This is the fast planet gear in a conveyor roller's gearbox, and the one people would hear. Three go into each roller, so plan for 300,000 a year.

It meshes with a steel sun of 20 teeth and a steel ring of 58, module 0.55, pressure angle 25°. Its axis is 10.725 mm from theirs. The sun's teeth end 0.8 mm short of the carrier that holds the gear's pin. It turns on a hardened pin, 4.008 mm in diameter, at about 2,350 rpm against the pin. The pin stands 7.5 mm out of a steel carrier. Opposite the carrier, 8.3 mm away, is a flat steel washer; the gear must run free between the two.

Tooth load is 15 N at worst, for under a second, and about 5 N in steady running, in both directions. It is greased once for life, and the air outside is 0 to 40 °C.

Steel on steel would carry the load easily but would be louder at this speed. Acetal against steel is quieter, and the load allows it: over the 7.35 mm of face that meets the sun, 15 N puts roughly 10 MPa at the tooth root.

The ring sets the tooth count: (58 − 20) / 2 = 19. The gear is 8 mm wide, which leaves 0.15 mm free at each side.

The bore is 4.2 mm, about 0.2 mm over the pin. That leaves room for grease, for scatter in moulding and for the cold, which closes the bore by about 0.01 mm; warmth opens it. In steady running the pin bears about 9 N on 4 × 7.5 mm, or 0.3 MPa. Wear over life is still to be tested.

Between bore and tooth roots is an even 2.4 mm wall. Teeth and bore are moulded in one half of the tool, which keeps them concentric, and the gate sits on an end face. On a flat face, a gate stub over 0.15 mm high would bridge the gap to the steel beside it and rub, and one over 0.3 mm would jam the gear. So the gate sits in a dimple, 1.5 mm across and 0.4 mm deep, midway between bore and tooth roots, and the stub must stay below the face. Teeth are 0.04 mm thin for backlash.

CAD program (CadQuery, mm):

```python
"""First planet."""

from math import acos, cos, pi, radians, sin, tan
import cadquery as cq

PIN_D = 4
MODULE = 0.55
PRESSURE_ANGLE = 25
PLANET = 19
BACKLASH = 0.08
FIRST_W = 8
GATE_D, GATE_DEPTH = 1.5, 0.4  # a dimple that keeps the gate's stub below the end face


def polar(radius, angle):
    return radius * cos(angle), radius * sin(angle)


def involute(module, teeth, root, tip, thicker):
    """Teeth between two radii, the first on +x."""
    pitch, pressure = module * teeth / 2, radians(PRESSURE_ANGLE)
    foot = root + module / 5
    flank = []
    for radius in (foot + (tip - foot) * step / 5 for step in range(6)):
        roll = acos(min(1, pitch * cos(pressure) / radius))
        flank.append((radius, (pi * module / 2 + thicker) / (2 * pitch) + tan(pressure) - pressure - tan(roll) + roll))
    outline = cq.Workplane("XY").moveTo(*polar(foot, -flank[0][1]))
    for i in range(teeth):
        turn = 2 * pi * i / teeth
        rise = [polar(radius, turn - half) for radius, half in flank]
        fall = [polar(radius, turn + half) for radius, half in reversed(flank)]
        outline = (
            outline.spline(rise[1:], includeCurrent=True)
            .threePointArc(polar(tip, turn), fall[0])
            .spline(fall[1:], includeCurrent=True)
            .threePointArc(polar(root, turn + pi / teeth), polar(foot, turn + 2 * pi / teeth - flank[0][1]))
        )
    return outline.close()


def gear(teeth):
    return involute(MODULE, teeth, MODULE * (teeth / 2 - 1.25), MODULE * (teeth / 2 + 1), -BACKLASH / 2)


width = FIRST_W
bore = PIN_D + 0.2

gate_at = (bore / 2 + MODULE * (PLANET / 2 - 1.25)) / 2  # midway between bore and tooth roots

wheel = gear(PLANET).extrude(width).cut(cq.Workplane("XY").circle(bore / 2).extrude(width))
wheel = wheel.cut(cq.Workplane("XY").center(gate_at, 0).circle(GATE_D / 2).extrude(GATE_DEPTH))

result = wheel
```
